Two upright cheeks hold the tilt bearings of a camera head. They are screwed to a floor at the bottom and free at the top. Design what joins them there; it should also carry the head's circuit board.

Datum: the tilt axis at the head's middle, x across. The cheeks' inner faces are at x ±72. Each has two holes for M5 screws from outside, at 55 above the axis and 11 either side of its centre plane. A sheet drum of 72 inside radius surrounds it all.

The board is 92 × 76 and hangs below on 5 mm spacers. Its M3 holes form a 64 × 28 rectangle, centred at x −22. Camera housings of 5 kg in all hang outside the cheeks, and the robot stands on 15° slopes. It's dry inside. 100 a year.

The bar keeps the cheeks parallel, so that the tilt bearings stay in line. Its length matters most: 144 mm between faces milled square.

The load is small. On the slope, 5 kg push sideways with 5 × 9.81 × sin 15° = 13 N. The screws set the section: 10 mm of height leaves 2.5 mm of metal above and below an M5 thread, and 40 mm of width takes the two screws 22 mm apart, so that the joint also resists twisting. Its upper corners are √(60² + 20²) = 63 mm from the axis, 9 mm clear of the drum.

I mill it from 6061-T6 flat bar. Both ends get M5 threads 11 mm deep. Four M3 threads go right through for the board. The nearest one stays about 4 mm clear of the end holes' core drilling.

The model, in FreeCAD:

```python
"""Tie bar. Joins the cheeks at the top and carries the head board; z = 0 is the bar's middle, 55 above the tilt axis."""

import FreeCAD as App
import Part
from FreeCAD import Vector

PITCH = {3: 0.5, 4: 0.7, 5: 0.8, 6: 1, 8: 1.25, 12: 1.75}
THREAD_DEPTH = {3: 6, 4: 8, 5: 11, 8: 18}  # of blind holes
DRUM_HALF = 84
CHEEK_T = 12
CHEEK_X = DRUM_HALF - CHEEK_T
TIE_W = 40
TIE_T = 10
TIE_SCREWS_Y = (-11, 11)
HEAD_BOARD_X = -22
HEAD_BOARD_SCREWS = (64, 28)
UP = Vector(0, 0, 1)


def grid(spacing, z=0, at=(0, 0)):
    """The four corners of a hole pattern."""
    return [Vector(at[0] + i * spacing[0] / 2, at[1] + j * spacing[1] / 2, z) for i in (-1, 1) for j in (-1, 1)]


def drill(shape, points, way, d, depth):
    return shape.cut([Part.makeCylinder(d / 2, depth, p, way) for p in points])


def tap(shape, points, way, d, depth=None):
    """A blind thread at its major diameter, and the core hole that goes on past it."""
    depth = depth or THREAD_DEPTH[d]
    shape = drill(shape, points, way, d, depth)
    return drill(shape, points, way, round(d - PITCH[d], 1), depth + 2 * PITCH[d])


bar = Part.makeBox(2 * CHEEK_X, TIE_W, TIE_T, Vector(-CHEEK_X, -TIE_W / 2, -TIE_T / 2))
for s in (1, -1):
    bar = tap(bar, [Vector(s * CHEEK_X, y, 0) for y in TIE_SCREWS_Y], Vector(-s, 0, 0), 5)
bar = drill(bar, grid(HEAD_BOARD_SCREWS, z=-TIE_T / 2, at=(HEAD_BOARD_X, 0)), UP, 3, TIE_T)

result = bar
Part.show(result)
```
